Each of a camera gimbal's three motor joints is closed at the rear by a part that also holds the rear bearing and fastens the joint to its neighbour. From the outer face inward: the housing, 38 mm outside and 34.04 mm inside, begins at 1.5 mm; three 2.9 mm holes pass radially through it at 4.5 mm, at 90, 210 and 330 degrees; the bearing, 10 by 19 by 5 mm, lies from 7 to 12 mm; the motor's coils begin at 14 mm. An encoder board 23 mm across and 1.6 mm thick must sink below the outer face, and a 15 mm magnet turns behind it. The neighbour's four M2.5 screws come in on a 29 mm circle at 45 degrees, and the motor's lead, in a 3 mm sleeve, passes on that circle at 0 degrees. A jolt gives 2.7 N m at the face and 80 N on the bearing. Make 300 a year.

The bearing must run true to the housing, so this is a turned part in aluminium 6061. A 34 mm spigot enters the housing with 0.04 mm play and stops 1 mm short of the coils. A 1.5 mm flange, 38 mm across, closes the end flush.

From outside, the bore steps down in order of assembly: 23.1 mm for the encoder board, 1.8 mm deep; 21 mm as room for the magnet; 19.02 mm for the bearing, which is bonded against a 17 mm lip. Everything can therefore be fitted after the cap is on.

The jolt puts about 66 N on each mounting screw (2.7 N m over two pairs 20.5 mm apart), which M2.5 threads cut 6 mm deep hold easily. Three radial threads take the housing's screws and leave the face free.

The part in CadQuery (millimetres):

```python
"""Joint cap."""

import math
import cadquery as cq

M25 = 2.5
M25_CORE = 2.05
LEAD_IN = 0.5
JOINT_D = 38
CAP_FLANGE, CAP_L, CAP_ROOM_D, CAP_PCD, CAP_TAPPED, CAP_SCREW_Z = 1.5, 13, 21, 29, 6, 4.5
CAP_SCREW_ANGLES = (90, 210, 330)
CAP_LEAD_D = 3
READER_D = 23
READER_T = 1.8
RING_MOTOR_D = 34
BEARING_W = 5
REAR_BEARING, REAR_BEARING_Z = (10, 19), 7  # 6800
REAR_SEAT = REAR_BEARING[1] + 0.02
SHOULDER = 1


def polar(r, angle):
    return r * math.cos(math.radians(angle)), r * math.sin(math.radians(angle))


def square_on(pcd):
    """Four holes on a circle, at 45 degrees to the axes."""
    return [polar(pcd / 2, 45 + 90 * k) for k in range(4)]


def facing(x, y, z, way):
    """A place whose z axis points along way."""
    return cq.Plane(origin=(x, y, z), normal=way)


def spun(profile):
    """A solid turned about z from (diameter, z) corners."""
    return (
        cq.Workplane("XZ")
        .polyline([(d / 2, z) for d, z in profile])
        .close()
        .revolve(360, (0, 0, 0), (0, 1, 0))
    )


REAR_END = REAR_BEARING_Z + BEARING_W
CAP_INSIDE = [(READER_D + 0.1, 0), (READER_D + 0.1, READER_T), (CAP_ROOM_D, READER_T), (CAP_ROOM_D, REAR_BEARING_Z), (REAR_SEAT + 2 * 0.3, REAR_BEARING_Z), (REAR_SEAT, REAR_BEARING_Z + 0.3),
              (REAR_SEAT, REAR_END), (REAR_BEARING[1] - 2 * SHOULDER, REAR_END), (REAR_BEARING[1] - 2 * SHOULDER, CAP_L)]
CAP_OUTSIDE = [(RING_MOTOR_D - 2 * LEAD_IN, CAP_L), (RING_MOTOR_D, CAP_L - LEAD_IN), (RING_MOTOR_D, CAP_FLANGE), (JOINT_D, CAP_FLANGE), (JOINT_D, 0)]
CAP_SCREW_PLACES = [facing(*polar(JOINT_D / 2, a), CAP_SCREW_Z, (*polar(1, a), 0)) for a in CAP_SCREW_ANGLES]

cap = (
    spun([*CAP_INSIDE, *CAP_OUTSIDE])
    .cut(cq.Workplane("XY").pushPoints(square_on(CAP_PCD)).circle(M25 / 2).extrude(CAP_TAPPED))
    .cut(cq.Workplane("XY").pushPoints(square_on(CAP_PCD)).circle(M25_CORE / 2).extrude(CAP_L))
    .cut(cq.Workplane("XY").center(CAP_PCD / 2, 0).circle(CAP_LEAD_D / 2).extrude(CAP_L))
)
for place in CAP_SCREW_PLACES:
    cap = cap.cut(cq.Workplane(place).circle(M25 / 2).extrude(-(JOINT_D / 2 - 5)))

result = cap
```
